A small servo, made 100,000 times a year, needs its base closed and its circuit board held. Take z from the base's underside and y from the middle.

- Case above: 23 × 12 mm, corner radius 0.8, at z = 5.2. A spigot on it, 22.1 × 11.1 mm, reaches down to z = 4.6.
- Board: 0.8 thick, underside z = 3.8, x = ±4.9, y = -1.2 to 10.4. Notches at y = 5.5, 1.3 wide, reach in to x = ±3.75 and must locate it. Its two corners at the +y end are cut away beyond x = ±2.9 and y = 8.4, to clear the screw posts. Ribs in the case stop it from above, at z = 4.6.
- Sensor: glued above the board, 9.2 across at y = 5.5, back at z = 9.6. Back it up in case the glue lets go.
- Motor: y = -5.6, 10 across, 8 over flats, rear at z = 1.6; its tags reach z = 1.0.
- Screws: four, 1.2 mm, heads 1.8 × 0.5, at x = ±4.5, y = ±10. Heads bear at z = 0.7 and mustn't protrude.
- Lead: three 1.1 mm cores side by side, leaving at +y, underside z = 4.6. A notch through the case's wall and spigot, 3.55 mm wide, has its top at z = 5.45, so the closed seam pinches the cores by 0.25 mm.
- Loose 0.5 mm wires run under the board.

A shallow tray does the job, moulded in nylon with a 0.8 mm floor and a draft of 0.5°. Its rim is stepped, 0.4 mm wide and 0.6 mm deep, and takes the case's spigot with 0.05 mm play a side.

Two pillars do double duty. They pass through the board's notches with 0.05 mm play and so locate it, then go on to z = 9.55, just short of the sensor's back. Webs tie them to the side walls up to z = 4.6, which leaves just under 5 mm standing free.

Ledges end 0.05 mm under the board and under the motor, so neither is clamped at the drawn sizes. The floor between them stays open for the wires.

The screw heads sink into 2 mm recesses, 0.2 mm clear of the base. Each head bears on a corner post, whose foot is widened to 1.7 mm radius to back the recess. A notch in the rim lets the lead out.

CAD program (CadQuery, mm):

```python
"""Bottom cover."""

from math import radians, tan
import cadquery as cq

CASE_W, CASE_L, CASE_R = 12, 23, 0.8  # at the lower seam, where it is widest
LOWER_SEAM = 5.2
DRAFT = 0.5
SEAM_BREAK, EDGE_R = 0.12, 0.35
WALL, ROOT_R = 0.8, 0.25  # and the radius of inside corners
STEP_W, STEP_H = 0.4, 0.6  # stepped edge at the lower seam
DECK_UNDER = 13.2
MOTOR_FACE = 13.6
SLIP = 0.05
OUTPUT_Y = 5.5
MOTOR_Y = -5.6
SCREW_X = 4.5
SCREW_Y = 10
POST_R = 1.45
SCREW_CLEAR = 1.3
HEAD_RECESS_D = 2
HEAD_SEAT = 0.7
FOOT_R = 1.7
MOTOR_D = 10
MOTOR_FLATS = 8
MOTOR_L = 12
MOTOR_TAG_X = 3
MOTOR_Z = MOTOR_FACE - MOTOR_L
POT_H = 3.6
POT_Z = DECK_UNDER - POT_H
PILLAR_X, PILLAR_W = 3.8, 1.2  # two pillars of the bottom cover stand behind it, and locate the board on their way
BOARD_FROM = -1.2
BOARD_T = 0.8
BOARD_NOTCH_R = 0.5
BOARD_TOP = LOWER_SEAM - STEP_H
BOARD_Z = BOARD_TOP - BOARD_T
RIB_X, RIB_Y, RIB_T = 4.4, 8.25, 0.7
CORE_D, LEAD_PINCH = 1.1, 0.25  # the case squeezes the insulation, which relieves the solder joints
SCREWS = [(sx * SCREW_X, sy * SCREW_Y) for sy in (1, -1) for sx in (1, -1)]


def level(z, y=0):
    return cq.Workplane("XY", origin=(0, y, z))


def lean(height):
    """How far a drafted wall moves in over this height."""
    return abs(height) * tan(radians(DRAFT))


def case_outline(inset=0):
    """The case seen from above at the lower seam, or a line inside it by inset."""
    return (
        cq.Sketch()
        .rect(CASE_W - 2 * inset, CASE_L - 2 * inset)
        .vertices()
        .fillet(CASE_R - inset)
    )


def room_outline(z):
    """The inside of the case at height z, with a screw post in each corner."""
    less = WALL + lean(z - LOWER_SEAM)
    post = POST_R + lean(z - BOARD_TOP)
    outline = (
        cq.Sketch()
        .rect(CASE_W - 2 * less, CASE_L - 2 * less)
        .rarray(2 * (SCREW_X + post), 2 * (SCREW_Y + post), 2, 2)
        .rect(4 * post, 4 * post, mode="s")
        .reset()
        .vertices("not (<X or >X or <Y or >Y)")
        .fillet(post)
        .reset()
        .vertices("<X or >X or <Y or >Y")
        .fillet(2 * ROOT_R - lean(z - BOARD_TOP))
    )
    return outline.moved(cq.Location((0, 0, z)))


def room():
    """A drafted hollow with a rounded floor."""
    return (
        cq.Workplane("XY")
        .placeSketch(room_outline(WALL), room_outline(BOARD_TOP))
        .loft(ruled=True)
        .faces("<Z")
        .edges()
        .fillet(ROOT_R)
    )


def ledges(x, y, reach, top):
    """A drafted ledge on each side, from x outward by reach at its top."""
    height = top - WALL / 2
    more = lean(height)
    return (
        level(WALL / 2, y)
        .rarray(2 * x + reach, 1, 2, 1)
        .rect(reach + 2 * more, RIB_T + 2 * more)
        .extrude(height, taper=DRAFT)
    )


def pillar_outlines(to_x, more, spread):
    """The two pillars behind the potentiometer, from their round noses out to to_x, widened all round by spread."""
    length = to_x - PILLAR_X + more
    return (
        cq.Sketch()
        .rarray(2 * to_x - length, 1, 2, 1)
        .rect(length + 2 * spread, PILLAR_W + 2 * more + 2 * spread)
        .reset()
        .vertices()
        .fillet(BOARD_NOTCH_R - SLIP + more + spread)
    )


def motor_pocket(floor, opening):
    """It bites into the two posts at that end, which guide the can."""
    flats = (
        level(floor, MOTOR_Y)
        .rect(2 * MOTOR_D, MOTOR_FLATS + 2 * SLIP)
        .extrude(opening - floor, taper=-DRAFT)
    )
    return (
        level(floor, MOTOR_Y)
        .circle(MOTOR_D / 2 + SLIP)
        .extrude(opening - floor, taper=-DRAFT)
        .intersect(flats)
    )


def lead_notch():
    """Where the lead is pinched at the lower seam."""
    return level(BOARD_TOP, CASE_L / 2 - WALL / 2).box(
        3 * CORE_D + LEAD_PINCH, 2 * WALL, CORE_D - LEAD_PINCH, centered=(True, True, False)
    )


cover = (
    level(0)
    .placeSketch(case_outline(lean(LOWER_SEAM)))
    .extrude(LOWER_SEAM, taper=-DRAFT)
    .faces("<Z")
    .edges()
    .fillet(EDGE_R)
    .faces(">Z")
    .edges()
    .chamfer(SEAM_BREAK)
)

# Tray with four posts, and the rebate that takes the middle case
cover = cover.cut(room())
cover = cover.cut(level(BOARD_TOP).placeSketch(case_outline(STEP_W)).extrude(STEP_H))

# Feet that back the recesses of the screw heads
feet = (
    level(WALL)
    .rarray(2 * (SCREW_X + FOOT_R), 2 * (SCREW_Y + FOOT_R), 2, 2)
    .rect(4 * FOOT_R, 4 * FOOT_R)
    .extrude(HEAD_SEAT)
    .edges("|Z")
    .fillet(FOOT_R)
    .intersect(level(WALL).rect(CASE_W - WALL, CASE_L - WALL).extrude(HEAD_SEAT))
)
cover = cover.union(feet)

# Ledges just clear of the board and of the motor's cap
for x, y, under in (
    (RIB_X, BOARD_FROM + RIB_T / 2, BOARD_Z),
    (RIB_X, RIB_Y, BOARD_Z),
    (MOTOR_TAG_X + 1, MOTOR_Y, MOTOR_Z),
):
    cover = cover.union(ledges(x, y, (CASE_W - WALL) / 2 - x, under - SLIP))

# Pillars through the board's notches to the potentiometer's back, tied to the side walls up to the board's top
top = POT_Z - SLIP
height = top - WALL / 2
pillars = (
    level(WALL / 2, OUTPUT_Y)
    .placeSketch(pillar_outlines(CASE_W / 2 - WALL - 2 * SLIP, -lean(top - BOARD_Z), lean(height)))
    .extrude(height, taper=DRAFT)
    .faces(">Z")
    .edges()
    .chamfer(0.1)
)
cover = cover.union(pillars)
cover = cover.union(ledges(CASE_W / 2 - 1.5 * WALL, OUTPUT_Y, WALL, BOARD_TOP))

cover = cover.cut(level(0).pushPoints(SCREWS).circle(SCREW_CLEAR / 2).extrude(LOWER_SEAM))
cover = cover.cut(level(0).pushPoints(SCREWS).circle(HEAD_RECESS_D / 2).extrude(HEAD_SEAT))
cover = cover.cut(motor_pocket(MOTOR_Z - SLIP, BOARD_TOP))
cover = cover.cut(lead_notch())

result = cover
```
